One-hand snips need a fixed jaw that also carries the moving jaw's bolt and the hand lever's rivet. Datum: bolt axis, x right, y to the tips, z forwards from this part's back.

- Bolt: 7.95 mm journal at (0, 0), 14 mm washer in front.
- Rivet: 6.5 mm tenon at (0, −28.5), peened from the front, its end below the surface.
- Moving jaw: behind, face at z = 0.16, edge mirrored about x = 0, opening 12.2°. Tips at y = 52, lapping 0.5 to 1 mm when shut.
- Fixed handle: flat plate joined to the back at z = 0, within x 3 to 12, y −34 to −57.
- Latch: keeps outside 23.3 mm from the rivet left of x = −3, and outside 8.4 mm from (4.3, −48.8).
- Edge load: 2.5 kN at y = 23, 1.1 kN at the tips.
- Grips 0.8 mm steel; edge can be reground.
- 40,000 a year.

The jaw needs a hard edge on a tough body, so it is blanked from 3.42 mm 42CrMo4, toughened, and induction hardened right through at the edge.

The handle needs the back at z = 0, while the moving jaw's face stands at 0.16. Grinding the inner face 0.2 mm deep, from the tips to y = −17, leaves a 0.04 mm gap.

The edge is an arc of 400 mm radius. With its mirror image it crosses at 16° near the throat and 13° at the tips, shallow enough to grip the sheet. A 1 mm land with 2° of rake backs it, under a 45° bevel. From y = 40 the outer face tapers at 10°, to about 1.1 mm at the tip.

Beside the 8 mm bore, 2.5 kN × 23 mm gives about 350 MPa. The rivet's seat has a 9.3 mm countersink for the peened end. Behind it, a 23 mm arc and a round lobe clear the latch.

The part in CadQuery (millimetres):

```python
"""Front blade."""

from math import asin, cos, degrees, radians, sin, sqrt, tan
import cadquery as cq

PLATE = 3.42  # 10 gauge cold-rolled strip
GRIND = 0.2  # taken off the inner faces of the blades
BOLT_BORE = 8
SEAT, SEAT_SINK = 6.5, 9.3  # for the lever rivet's tenon, in the front blade
CORNER_R, SMALL_R = 1.7, 0.5
TIP, THROAT = 52, 18.5
TIP_LAP, THROAT_LAP, CROWN_R = 0.45, 2.6, 400  # each edge passes the centre line by so much at its ends
THROAT_R, THROAT_ANGLE, RUN_OUT_R = 12, 21, 4  # the edge sweeps into the shoulder, and its bevel runs out on a tighter curve
BEVEL, TAPER, TAPER_FROM = 45, 10, 40
LAND, RAKE = 1, 2  # under the bevel
BACK = [(-1, TIP), (-4.5, 43.5), (-8, 34.5), (-11.2, 22), (-11.8, 12), (-11, 0), (-10.1, -10)]
SHOULDER = [(9.7, -11), (8.6, -1), (6.3, 6.5)]
WAIST = [(9.7, -20), (10.1, -29), (11, -39)]
END_R, END_ANGLES = 23, (28, 8)  # an arc about the lever rivet, which clears the latch
LOBE = [(4, -56.7), (11.9, -47)]
PAD_END = -17  # the ground face ends here
RIVET_AT = cq.Vector(0, -28.5)


def flip(points, side=-1):
    return [(side * x, y) for x, y in points]


def turned(vector, angle):
    """The vector turned about Z, counter-clockwise."""
    c, s = cos(radians(angle)), sin(radians(angle))
    return cq.Vector(c * vector.x - s * vector.y, s * vector.x + c * vector.y)


def polar(centre, radius, angle):
    """The point at that radius from centre, angle degrees left of straight back."""
    return centre + turned(cq.Vector(0, -radius), -angle)


def rounding(curve, corner, inner, radius, excess):
    """The curve's parameter and the centre where a corner arc touches it.

    The arc lies left of the curve, between the fractions corner and inner of its
    length; excess tells how far a centre is too near the other side of the corner.
    """
    for _ in range(50):
        middle = (corner + inner) / 2
        centre = curve.positionAt(middle) + turned(curve.tangentAt(middle), 90) * radius
        if excess(centre) > 0:
            corner = middle
        else:
            inner = middle
    return curve.paramAt(middle), centre


# The cutting edge is an arc from root to tip
root, tip = cq.Vector(THROAT_LAP, THROAT), cq.Vector(TIP_LAP, TIP)
chord = tip - root
half = chord.Length / 2
crown_centre = (root + tip) * 0.5 + turned(chord.normalized(), 90) * sqrt(CROWN_R**2 - half**2)
outward = (root - crown_centre).normalized()  # square to the edge at its root


def grinding():
    """What the wheels take off a jaw: the raked land, the bevel with its run-out, and the taper of the tip."""
    land = LAND * tan(radians(RAKE))
    bevel = land + (PLATE - LAND) / tan(radians(BEVEL))
    across = cq.Plane(
        origin=(root.x, root.y, GRIND), xDir=outward * -1, normal=turned(outward, 90)
    )
    profile = [(-1, 0), (0, 0), (land, LAND), (bevel, PLATE), (-1, PLATE)]
    edge_angle = degrees(2 * asin(half / CROWN_R) + 1 / CROWN_R)
    along_edge = (
        cq.Workplane(across).polyline(profile).close()
        .revolve(edge_angle, (CROWN_R, 0, 0), (CROWN_R, 1, 0))
    )
    run_out = (
        cq.Workplane(across).polyline(profile).close()
        .revolve(90, (-RUN_OUT_R, 0, 0), (-RUN_OUT_R, 1, 0))
    )
    taper = (
        cq.Workplane()
        .box(TIP, TIP, PLATE, centered=(True, False, False))
        .rotate((0, 0, 0), (1, 0, 0), -TAPER)
        .translate((0, TAPER_FROM, PLATE))
    )
    return along_edge.union(run_out).union(taper)


def front_outline():
    left, right = (polar(RIVET_AT, END_R, angle) for angle in END_ANGLES)
    spoke = turned(outward, THROAT_ANGLE)
    throat_end = root + (outward - spoke) * THROAT_R
    lobe = cq.Edge.makeThreePointArc(right, cq.Vector(*LOBE[0]), cq.Vector(*LOBE[1]))

    # The back runs between the rounded corners at the tip and at the end arc
    back = cq.Edge.makeSpline([cq.Vector(*p) for p in [*BACK, *flip(WAIST)]] + [left])
    start, tip_centre = rounding(
        back, 0, 0.05, SMALL_R, lambda c: c.y - (TIP - SMALL_R)
    )
    end, left_centre = rounding(
        back, 1, 0.95, CORNER_R, lambda c: (c - RIVET_AT).Length - (END_R - CORNER_R)
    )
    back = back.trim(start, end)
    back_start, back_end = back.startPoint(), back.endPoint()
    end_arc_start = RIVET_AT + (left_centre - RIVET_AT).normalized() * END_R

    front = (
        cq.Workplane()
        .moveTo(back_end.x, back_end.y)
        .radiusArc(end_arc_start, -CORNER_R)
        .radiusArc(right, -END_R)
        .threePointArc(*LOBE)
        .spline(
            [*WAIST[::-1], *SHOULDER, throat_end],
            tangents=[lobe.tangentAt(1), turned(spoke, 90)],
            includeCurrent=True,
        )
        .radiusArc(root, THROAT_R)
        .radiusArc(tip, -CROWN_R)
        .lineTo(tip_centre.x, TIP)
        .radiusArc(back_start, -SMALL_R)
        .wire()
    )
    return (
        cq.Sketch()
        .face(cq.Wire.assembleEdges([*front.val().Edges(), back]))
        .vertices(cq.selectors.NearestToPointSelector(right.toTuple()))
        .fillet(CORNER_R)
        .reset()
        .vertices(cq.selectors.NearestToPointSelector(tip.toTuple()))
        .fillet(SMALL_R)
        .reset()
    )


ground_face = cq.Workplane(origin=(0, PAD_END, 0)).box(
    TIP, TIP - PAD_END + 1, GRIND, centered=(True, False, False)
)

blade = (
    cq.Workplane()
    .placeSketch(front_outline())
    .extrude(PLATE)
    .cut(ground_face)
    .copyWorkplane(cq.Workplane(origin=(0, 0, PLATE)))
    .pushPoints([(0, 0)])
    .hole(BOLT_BORE)
    .pushPoints([(RIVET_AT.x, RIVET_AT.y)])
    .cskHole(SEAT, SEAT_SINK, 90)
    .cut(grinding())
)

result = blade
```
